Design the last pinion of a micro servo's gear train. It turns freely on a fixed, hardened 1.0 mm pin and drives the output wheel.

Measured from its lower end, the output wheel's teeth lie between 1.9 and 4.9 mm. That wheel has 31 teeth, module 0.3, 20° pressure angle, shift -0.5, at 5.85 mm centres, and the reduction is 31:8. The pinion is itself driven by an aluminium wheel that occupies its lowest 1.7 mm. That wheel has a 2.1 mm bore with eight keyways, 2.54 mm across their outer ends and 0.58 mm wide there, narrowing by 10° a side toward the bore. It is pushed on from below and must stay on.

At stall the output takes 0.216 N m. Another pinion's end turns 0.1 mm below the lower end, a fixed face stands 5.2 mm above it, and the housing leaves a 3.5 mm hole round the upper part. The train is greased. Yearly need: 1,000,000.

Eight teeth at 20° would be undercut, so I shift them outward by 0.5 module, which also matches the wheel's -0.5 and keeps the 5.85 mm centres. The tips are topped at 3.24 mm to keep a land on them.

The tooth force is 0.216 N m / 4.65 mm = 46 N. On a 3.0 mm face the roots see 46 / (3.0 × 0.3 × 0.4), about 130 MPa. Brass at 310 MPa yield carries that, cuts cleanly and runs well on a hard pin. Its flanks will bed in if the servo is stalled often.

The bore is 1.03 mm, which leaves a 0.46 mm rim under the teeth. The blank is turned and drilled, then hobbed from end to end.

Over the lowest 1.7 mm the same teeth are turned down to 2.55 mm, and they become the spline for the driving wheel. The keyways press on the tooth flanks, so the bore doesn't close on the pin. Length is 5.1 mm, for 0.1 mm of play at the top.

The part in CadQuery (millimetres):

```python
"""Pinion C."""

from math import acos, cos, pi, radians, sin, tan
import cadquery as cq

SEAT_LEAD = 0.3
LEAD_ANGLE = 30  # of the lead-ins of bores and shaft ends
FLARE = SEAT_LEAD * tan(radians(LEAD_ANGLE))
PRESSURE_ANGLE = 20
MODULE = 0.3
MESH_4 = (MODULE, 8, 31, 0.5)
PINION_ADDENDUM = 1.4  # in modules: the pinions are topped, which keeps a land on their teeth
BACKLASH = 0.015  # off each gear's teeth
END_PLAY = 0.1
C_Z = 20.8
C_FACE = 1.7
PIN_SEAT_Z = 26.0
C_LENGTH = PIN_SEAT_Z - END_PLAY - C_Z
STUB_D = 2.55
LEAD_IN = 0.1
PIN_BORE = 1.03  # leaves a rim of 0.46 under the teeth of pinion C, whose roots bear 130 MPa at stall


def pinion_diameter(mesh):
    module, teeth, _, _ = mesh
    return module * (teeth + 2 * PINION_ADDENDUM)


def gear_profile(mesh):
    """An involute spur gear with a tooth on +x."""
    module, teeth, _, shift = mesh
    alpha, pitch_r = radians(PRESSURE_ANGLE), module * teeth / 2
    base_r, tip_r = pitch_r * cos(alpha), pinion_diameter(mesh) / 2
    root_r = pitch_r - (1.25 - shift) * module
    thickness = module * (pi / 2 + 2 * shift * tan(alpha)) - BACKLASH

    def half(r):
        roll = acos(min(base_r / r, 1))
        return thickness / (2 * pitch_r) + tan(alpha) - alpha - tan(roll) + roll

    def at(r, angle):
        return (r * cos(angle), r * sin(angle))

    mid_r = (base_r + tip_r) / 2
    foot = half(base_r)
    step = 2 * pi / teeth
    gear = cq.Workplane("XY").moveTo(*at(root_r, -foot))
    for k in range(teeth):
        a = k * step
        gear = (
            gear.lineTo(*at(base_r, a - foot))
            .threePointArc(at(mid_r, a - half(mid_r)), at(tip_r, a - half(tip_r)))
            .threePointArc(at(tip_r, a), at(tip_r, a + half(tip_r)))
            .threePointArc(at(mid_r, a + half(mid_r)), at(base_r, a + foot))
            .lineTo(*at(root_r, a + foot))
            .threePointArc(at(root_r, a + step / 2), at(root_r, a + step - foot))
        )
    return gear.close()


outside = pinion_diameter(MESH_4)
stub_cut = (
    cq.Workplane("XZ")
    .polyline([
        (STUB_D / 2 - LEAD_IN, 0),
        (outside, 0),
        (outside, C_FACE),
        (STUB_D / 2, C_FACE),
        (STUB_D / 2, LEAD_IN),
    ])
    .close()
    .revolve(360, (0, 0, 0), (0, 1, 0))
)

result = (
    gear_profile(MESH_4)
    .extrude(C_LENGTH)
    .cut(stub_cut)
    .faces("<Z")
    .workplane(origin=(0, 0, 0))
    .cskHole(PIN_BORE, PIN_BORE + 2 * FLARE, 2 * LEAD_ANGLE)
)
```
